An inductive switch, 12 mm across, must tell when a swivelling drive unit points straight ahead. It needs a target on the unit. Heights in mm are from the underside of the unit's lift disc.

- The disc is 8 thick. Its lug is 16 wide and ends at radius 83; a tab 8 wide sticks out 3 further to take the target.
- The switch's axis is at -4 with the unit at mid height, and its face at radius 88.
- The unit moves ±15 up and down, and the switch must see the target all the way.
- At ±90° of turn the lug's flanks meet rubber buffers, which stand alongside the target too.
- It carries no load but must not shift in use. 200 a year.

The height settles itself: a 12 mm switch face plus 30 mm of travel is 42 mm, so I make the flag 44 mm high, centred on the switch's axis at -4. One millimetre is left over at each end.

It is 16 mm wide, the same as the lug. Much wider, and its edge would reach the rubber buffers before the lug does.

S235 is right because the switch senses steel best, and 3 mm of it ends at radius 86, level with the tab and 2 mm from the switch. A slot of 8.2 x 8.2 mm takes the lug's tab, which sets height and angle before the weld makes it fast. No screw can work loose in front of the switch.

The flag is laser-cut with 2 mm corners, tumbled, and zinc-plated after welding.

CAD program (FreeCAD, mm):

```python
"""Centre flag, drawn flat: y is height, with the lift disc's underside at y = 240, and z = 0 is the face toward the switch."""

import FreeCAD as App
import Part
from FreeCAD import Vector

TAB_PLAY = 0.2
FLAG_T = 3
FLOAT = 15
SLEEVE_TO = 225
DISC_Z = SLEEVE_TO + FLOAT
DISC_T = 8
LUG_W = 16
CENTRE_Z, CENTRE_FLAG_H, LUG_TAB = DISC_Z - 4, 2 * FLOAT + 14, 8  # the flag covers the centre switch at every height of the swivel


def tab_slots(shape, xs, ys, t):
    """A slot for each pair of spans in x and y."""
    for x0, x1 in xs:
        for y0, y1 in ys:
            w, h = abs(x1 - x0) + TAB_PLAY, abs(y1 - y0) + TAB_PLAY
            corner = Vector((x0 + x1 - w) / 2, (y0 + y1 - h) / 2, 0)
            shape = shape.cut(Part.makeBox(w, h, t, corner))
    return shape


part = Part.makeBox(LUG_W, CENTRE_FLAG_H, FLAG_T, Vector(-LUG_W / 2, CENTRE_Z - CENTRE_FLAG_H / 2, 0))
part = part.makeFillet(2, [e for e in part.Edges if e.BoundBox.ZLength > FLAG_T / 2])
part = tab_slots(part, [(-LUG_TAB / 2, LUG_TAB / 2)], [(DISC_Z, DISC_Z + DISC_T)], FLAG_T)

result = part
Part.show(result)
```
